Design the sheet that divides a vending machine's candy chamber from the loft above. 1,200 a year.

Datum: x from the cabinet's middle, y back from the door's face, in mm.

- Walls at x ±438.5; front frame (3 thick) at y 39, rear wall (1.5 thick) at y 550. Frame and rear wall have slots 20.2 x 3 at x -150 and 180. All are coated steel weldments.
- A sliding pane passes at x 431.5 to 435.5, y 130 to 470.
- A 20 mm stick guide passes at 45° in the xz plane, centred on (46, 300).
- Above, on M4: sugar rack, 10 kg, at x -370 and 24, y 122 and 248; stick feeder, 7 kg, at x -215 and -65, y 276 and 324; pump at (220, 150) and (220, 224).
- Below, on M4 screws: blade drive at (-155, 339) and (-107, 339); lamp at (-120, 480) and (160, 480).
- Cable grommet, 28 mm hole, at (-100, 430).

A separate stiffener may be welded on top. The air below is damp.

The sheet has to locate itself in a weldment and carry units on both faces. I laser-cut it flat from 1.5 mm DC01, which welds to the walls and takes the cabinet's coat. Four tabs, 20 mm wide, drop into the slots and hold it for welding without a fixture.

A notch at the right edge, from x 427.5 and y 126 to 510, leaves the pane 4 mm at its face and front edge. The stick guide is round but crosses at 45°, so its opening is a slot, 42 x 22 mm.

Units above sit on pressed-in M4 studs in 4 mm holes, so they drop on and take nuts from the loft. Units below screw into clinch nuts in 5.4 mm holes, because nobody can hold a nut above while working in the chamber. A 1.5 mm sheet of this span is limp under 17 kg, so it relies on the stiffener.

The model, in CadQuery:

```python
"""Ceiling."""

import math
import cadquery as cq

WIDTH = 880
SHEET = 1.5
HALF = WIDTH / 2
INSIDE = HALF - SHEET
FRAME_Y = 36
FRAME_T = 3
SHELL_Y = FRAME_Y + FRAME_T
LINER_Y = 550
CEILING = 1245
SHEET_TAB = (20, 3)
CEILING_TABS = (-150, 180)
CEILING_WAY = (-100, 430)
LAMP_AT = (20, 480)
AIR_PUMP_AT = (220, 187)
PUMP_HOLES = 74
WORK_Y = 300
BRACKET_SCREWS = [(-24, 17), (24, 17)]
RACK_STUDS = [(x, y) for x in (-370, 24) for y in (122, 248)]
NIP_AT = (-5, 1296)
CHUTE_ANGLE = 45
CHUTE_GAP = 12
OUTLET_D = 20
CHUTE_STUDS_X = (-215, -65)
CHUTE_FOOT = 28
BLADE_AT = (-131, 1215)
PANE_Y = (130, 470)
GUIDE = (22, 10)
PANE_X = INSIDE - GUIDE[1] / 2
CLINCH = {3: (4.2, 6.3, 1.5), 4: (5.4, 7.9, 2), 5: (6.4, 8.7, 2), 6: (8.7, 11, 4)}  # hole, body, height
GROMMET_HOLE = 28

CHUTE_STUDS = [(x, WORK_Y + side * (CHUTE_GAP / 2 + CHUTE_FOOT - 10)) for x in CHUTE_STUDS_X for side in (-1, 1)]
AIR_PUMP_STUDS = [(AIR_PUMP_AT[0], AIR_PUMP_AT[1] + side * PUMP_HOLES / 2) for side in (-1, 1)]
LAMP_SCREWS = [(LAMP_AT[0] + side * 140, LAMP_AT[1]) for side in (-1, 1)]
BLADE_MOTOR_Y = WORK_Y + 22
BLADE_SCREWS = [(BLADE_AT[0] + x, BLADE_MOTOR_Y + y) for x, y in BRACKET_SCREWS]

# each strip runs the full depth and stands out as a tab at both ends
tabs = (
    cq.Workplane("XY")
    .pushPoints([(x, (FRAME_Y + LINER_Y + SHEET) / 2) for x in CEILING_TABS])
    .rect(SHEET_TAB[0], LINER_Y + SHEET - FRAME_Y)
    .extrude(SHEET)
)

notch, outlet = (PANE_Y[0] - 4, PANE_Y[1] + 40), NIP_AT[0] + (NIP_AT[1] - CEILING) / math.tan(math.radians(CHUTE_ANGLE))
pane_notch = (
    cq.Workplane("XY")
    .box(2 * (INSIDE - PANE_X + 6), notch[1] - notch[0], 3 * SHEET)
    .edges("|Z")
    .fillet(2)
    .translate((INSIDE, (notch[0] + notch[1]) / 2, SHEET / 2))
)

ceiling = (
    cq.Workplane("XY")
    .pushPoints([(0, (SHELL_Y + LINER_Y) / 2)])
    .rect(2 * INSIDE, LINER_Y - SHELL_Y)
    .extrude(SHEET)
    .union(tabs)
    .cut(pane_notch)
    .pushPoints([(outlet, WORK_Y)])
    .slot2D(2 * OUTLET_D + 2, OUTLET_D + 2)
    .cutBlind(SHEET)
    .pushPoints(BLADE_SCREWS + LAMP_SCREWS)
    .circle(CLINCH[4][0] / 2)
    .cutBlind(SHEET)
    .pushPoints(RACK_STUDS + CHUTE_STUDS + AIR_PUMP_STUDS)
    .circle(4 / 2)
    .cutBlind(SHEET)
    .pushPoints([CEILING_WAY])
    .circle(GROMMET_HOLE / 2)
    .cutBlind(SHEET)
)

result = ceiling
```
